Design one arm that fits all four corners of a quadcopter, whichever face is up. Measure along the arm from the aircraft's centre; the arm points 40.1° off the cross axis.

Two plates clamp it from the centre out to 46 mm, with M3 screws at 12 and 39 mm. It must slide out with the inner screw only loosened. Each arm keeps to its own quarter of the aircraft. A 2 mm hex key must pass through it 21.5 mm along and 1.8 mm to the side, toward the nose or tail.

The motor's axis is at 166 mm. Its flange is 26 mm across, with four M3 screws on a 19 mm circle at 45° to the arm. An 8 mm bolt head turns in the middle, 0.3 mm below the flange. The rotor is 33.5 mm across and should not take the first knock.

Lift is 25 N, and the motor may rise 2.5 mm. Quantity: 8,000 a year.

Stiffness sets the section. Over the 120 mm beyond the clamp, a 10 × 5 mm bar of 7075-T6 rises 25 × 120³ / (3 × 71,000 × 104) = 1.95 mm. At 4 mm thick it would rise 3.8 mm and miss the limit. The highest stress is beside the 39 mm screw: 25 × 127 / (11.7 × 5² / 6) = 65 MPa.

The arm is a flat profile with no pockets or countersinks, so it works either face up. It is milled from plate and anodised.

The inner screw sits in a slot that opens at the root, so the arm slides outward. An 18 × 10 mm window between the two screws passes the key and saves weight. The root flares to fill its quarter, with 0.1 mm left at each boundary.

A 9 mm hole clears the turning bolt head. The tip runs 20 mm past the motor's axis, 3 mm beyond the rotor, as a bumper. With a pad only 24 mm wide, a narrow tip would shield the rotor only from knocks within about 38° of the arm's line. In a flat knock from dead ahead, 50° off, such an arm would reach 14.2 mm from the motor's axis and the rotor 16.75 mm, so the rotor would be hit before the arm. The outer half of the motor's pad is therefore a 36 mm round about that axis, 18 − 16.75 = 1.25 mm beyond the rotor, and its sides run straight on to the tip. This adds 4 g to each arm.

The model, in CadQuery:

```python
"""Arm. One arm serves all four corners: two of them lie on their other face."""

import math
import cadquery as cq

MOTOR_X, MOTOR_Y = 127, 107
ARM_ANGLE = math.degrees(math.atan2(MOTOR_Y, MOTOR_X))
ARM_REACH = math.hypot(MOTOR_X, MOTOR_Y)
ARM_T = 5
M3_HOLE = 3.2
ARM_W, ARM_NOSE = 10, 20  # width at mid-span; bumper beyond the motor's axis
PAD_R = 18  # the pad's outer half is a round about the motor's axis, 1.25 beyond the rotor
ARM_OUTER, ARM_INNER = 39, 12  # screws along the arm
ARM_ROOT, ROOT_GAP = 7, 0.1  # the root starts here along the arm; gap to each boundary of its quarter
ROOT_WINDOW_AT, ROOT_WINDOW = (25, 0.5), (18, 10)  # between the arm's screws: saves weight and passes the hex key
WAIST, CROTCH = (22, 4), (20, 28.5)  # corners of the clamp plates beside and between the arms
LOBE = 46  # the clamp plates end here along the arm
SHAFT_WAY = 9  # hole under the motor's shaft bolt
BASE_PCD = 19


def in_arm(x, y):
    """The front right arm's own coordinates of a place in the frame."""
    c, s = math.cos(math.radians(ARM_ANGLE)), math.sin(math.radians(ARM_ANGLE))
    return x * c + y * s, y * c - x * s


FLARE = [(49, ARM_W / 2), (LOBE, 5.7)]  # the root's straight flare leaves the arm; the clamp plates' corner on it
SWEEP = [(64, -ARM_W / 2), (LOBE, -6.3), (34, -8.2)]  # the root's curved side


def outline(corners):
    """A sketch from corners (x, y, radius)."""
    points = [c[:2] for c in corners]
    sketch = cq.Sketch().polygon(points + points[:1])
    for x, y, radius in corners:
        if radius:
            sketch = sketch.vertices(cq.selectors.NearestToPointSelector((x, y, 0))).fillet(radius).reset()
    return sketch


m = ARM_REACH
tip_x, tip_y = ARM_ROOT / math.cos(math.radians(ARM_ANGLE)), ARM_ROOT / math.sin(math.radians(ARM_ANGLE))
# the third corner lies where the round's tangents meet, so that its fillet is centred on the motor's axis
pad = [(m - 16, ARM_W / 2, 8), (m - 3, PAD_R, 5), (m + 9.7, PAD_R, PAD_R), (m + ARM_NOSE, 2.4, 1.5)]
profile = outline([(*in_arm(tip_x, ROOT_GAP), 0.5), (*in_arm(WAIST[0], ROOT_GAP), 0.5), (*in_arm(*WAIST), 4), (*SWEEP[2], 40), (*SWEEP[1], 60), (*SWEEP[0], 100),
                   *[(u, -v, r) for u, v, r in pad], *pad[::-1], (*FLARE[0], 10), (*in_arm(*CROTCH), 0), (*in_arm(ROOT_GAP, 20), 0.5), (*in_arm(ROOT_GAP, tip_y), 0.5)])

result = (
    cq.Workplane("XY")
    .placeSketch(profile)
    .extrude(ARM_T)
    .moveTo(ARM_ROOT, 0)
    .slot2D(2 * (ARM_INNER - ARM_ROOT) + M3_HOLE, M3_HOLE)  # open, so that the arm slides out
    .cutBlind(ARM_T)
    .moveTo(*ROOT_WINDOW_AT)
    .slot2D(*ROOT_WINDOW)
    .cutBlind(ARM_T)
    .moveTo(ARM_OUTER, 0)
    .circle(M3_HOLE / 2)
    .cutBlind(ARM_T)
    .moveTo(m, 0)
    .circle(SHAFT_WAY / 2)
    .cutBlind(ARM_T)
    .center(m, 0)
    .polarArray(BASE_PCD / 2, 45, 360, 4)
    .circle(M3_HOLE / 2)
    .cutBlind(ARM_T)
)
```
